Silver chloride electrodes measure minute voltages on the seabed. Mud or a current of water over the element disturbs the reading, yet sea water must reach it. This part houses one electrode.

- Electrode: a potted plug 21.9 mm in diameter and 25 mm long, then a bare element 14 mm in diameter that ends 68 mm from the plug's cable end. It goes in from one end and is glued at the plug.
- The housed electrode is threaded on its cable through a pipe of 40 mm bore.
- Pressure at 6,000 m acts inside and outside alike.
- No metal may touch the water near the element.
- Loads are those of handling on deck.
- 60 needed a year, without spares.

With the same pressure on both sides, the wall has only to survive handling, so a plain plastic tube will do. PVC is inert beside silver chloride, glues well to the plug and turns cleanly from 30 mm rod. That diameter leaves 10 mm of room in the pipe.

The bore is 22 mm, a close fit for the glue joint. It is 70 mm deep, so the element ends 2 mm before the drill's cone. The wall is 4 mm thick, and there are 4 mm of water round the element.

Water enters through three 4 mm holes drilled right across, 40, 52 and 64 mm from the open end. All six openings lie beside the element and clear of the glue. They are small, to keep out mud and slow any flow.

The far end is closed, with a solid nose 20 mm in diameter and 18 mm long, chamfered by 2 mm.

CAD program (CadQuery, mm):

```python
"""Electrode sleeve. Lets sea water in to the element, and keeps mud and currents off it."""

import cadquery as cq

SLEEVE_D, SLEEVE_L, SLEEVE_NOSE_D, SLEEVE_NOSE_L, SLEEVE_BORE, SLEEVE_DEPTH = 30, 80, 20, 18, 22, 70
SLEEVE_CHAMFER, SLEEVE_WINDOW_D, SLEEVE_WINDOWS = 2, 4, (40, 52, 64)
POINT = 0.3  # height of a drill's point, in diameters

bore = (
    cq.Workplane("XZ")
    .polyline([
        (0, 0),
        (SLEEVE_BORE / 2, 0),
        (SLEEVE_BORE / 2, SLEEVE_DEPTH),
        (0, SLEEVE_DEPTH + POINT * SLEEVE_BORE),
    ])
    .close()
    .revolve(360, (0, 0, 0), (0, 1, 0))
)

windows = (
    cq.Workplane("YZ")
    .pushPoints([(0, z) for z in SLEEVE_WINDOWS])
    .circle(SLEEVE_WINDOW_D / 2)
    .extrude(SLEEVE_D, both=True)
)

sleeve = (
    cq.Workplane("XY")
    .circle(SLEEVE_D / 2)
    .extrude(SLEEVE_L)
    .faces(">Z")
    .workplane()
    .circle(SLEEVE_NOSE_D / 2)
    .extrude(SLEEVE_NOSE_L)
    .faces(">Z")
    .edges()
    .chamfer(SLEEVE_CHAMFER)
    .cut(bore)
    .cut(windows)
)

result = sleeve
```
